Where a rolling band of leads arrives on a moving gantry, it has to be held 22 mm above the gantry's deck. This part carries it there. The deck is a 7 mm plate with two M5 threads, 66 mm apart across the band. A clamp bar, 78 mm long, 16 mm wide and 12 mm thick, presses the 52 mm wide band down from above, with its own two holes over those threads. A bent sheet guard, which keeps the band in line, must also be held at one side, by two M4 screws 26 mm apart along the band and 11 mm above the deck. The band pulls with less than 20 N as the gantry reverses. Quantity: 40 a year.

With under 20 N to hold, this is a plain spacer whose height matters most. It is a solid block of 6061, milled and anodised, 22 mm high to put the band at the height asked.

It is 78 mm long, the same as the clamp bar, so the bar is backed along its whole length. Along the band it measures 40 mm against the bar's 16, so the leads rest on a flat on both sides of the clamp and don't bend right at its edge.

Two 5.5 mm holes go straight through, 66 mm apart. One pair of long M5 screws then holds bar, block and deck together, and the block needs no screws of its own. The guard's two M4 threads enter the side 8 mm deep, 13 mm either side of the middle, where they pass well clear of the M5 hole between them.

The part in build123d (millimetres):

```python
"""Band saddle."""

import math
from build123d import *

UP = (0, 0, 1)
RIGHT = (1, 0, 0)
LEFT = (-1, 0, 0)
BACK = (0, 1, 0)
PITCH = {2.5: 0.45, 3: 0.5, 4: 0.7, 5: 0.8, 6: 1, 8: 1.25, 10: 1.5, 12: 1.75, 14: 2, 16: 2}  # ISO 261 coarse
CLEARANCE = {2.5: 2.9, 3: 3.4, 4: 4.5, 5: 5.5, 6: 6.6, 8: 9}  # ISO 273 medium
CLAMP_L = 78
CLAMP_SCREWS = (-33, 33)
BAND_Z = 138  # the band's underside; this and BRIDGE_Z count from the top of the machine's granite base, the block's own z from the deck's top
BRIDGE_Z = 109
BRIDGE_T = 7
BRIDGE_TOP = BRIDGE_Z + BRIDGE_T
SADDLE_L = 40
CHEEK_SCREWS = (-13, 13)


def facing(way, points):
    """Places at the points, with their +z along way."""
    across = RIGHT if way[0] == 0 else BACK
    return [Location(Plane(origin=p, x_dir=across, z_dir=way)) for p in points]


def at_height(z, points, way=UP):
    return facing(way, [(x, y, z) for x, y in points])


def cut(places, cutter):
    with Locations(*places):
        add(cutter, mode=Mode.SUBTRACT)


def turned(*outline):
    """A solid of revolution about z from its (radius, z) corners."""
    with BuildPart() as part:
        with BuildSketch(Plane.XZ):
            with BuildLine():
                Polyline(*outline, close=True)
            make_face()
        revolve(axis=Axis.Z)
    return part.part


def point_of(d):
    """Length of a 118 degree drill point."""
    return d / 2 / math.tan(math.radians(59))


def tap_drill(d, pitch=None):
    return round(d - (pitch or PITCH[d]), 1) if d != 2.5 else 2.05


def through(d, depth):
    return turned((0, 0), (d / 2, 0), (d / 2, -depth), (0, -depth))


def tapped(d, thread, depth=None):
    core, depth = tap_drill(d), depth or thread + 2.5 * PITCH[d]
    return turned((0, 0), (d / 2, 0), (d / 2, -thread), (core / 2, -thread), (core / 2, -depth), (0, -depth - point_of(core)))


SADDLE_H = BAND_Z - BRIDGE_TOP

with BuildPart() as saddle:
    Box(CLAMP_L, SADDLE_L, SADDLE_H, align=(Align.CENTER, Align.CENTER, Align.MIN))
    cut(at_height(SADDLE_H, [(x, 0) for x in CLAMP_SCREWS]), through(CLEARANCE[5], SADDLE_H))
    cut(facing(LEFT, [(-CLAMP_L / 2, y, SADDLE_H / 2) for y in CHEEK_SCREWS]), tapped(4, 8))

result = saddle.part
```
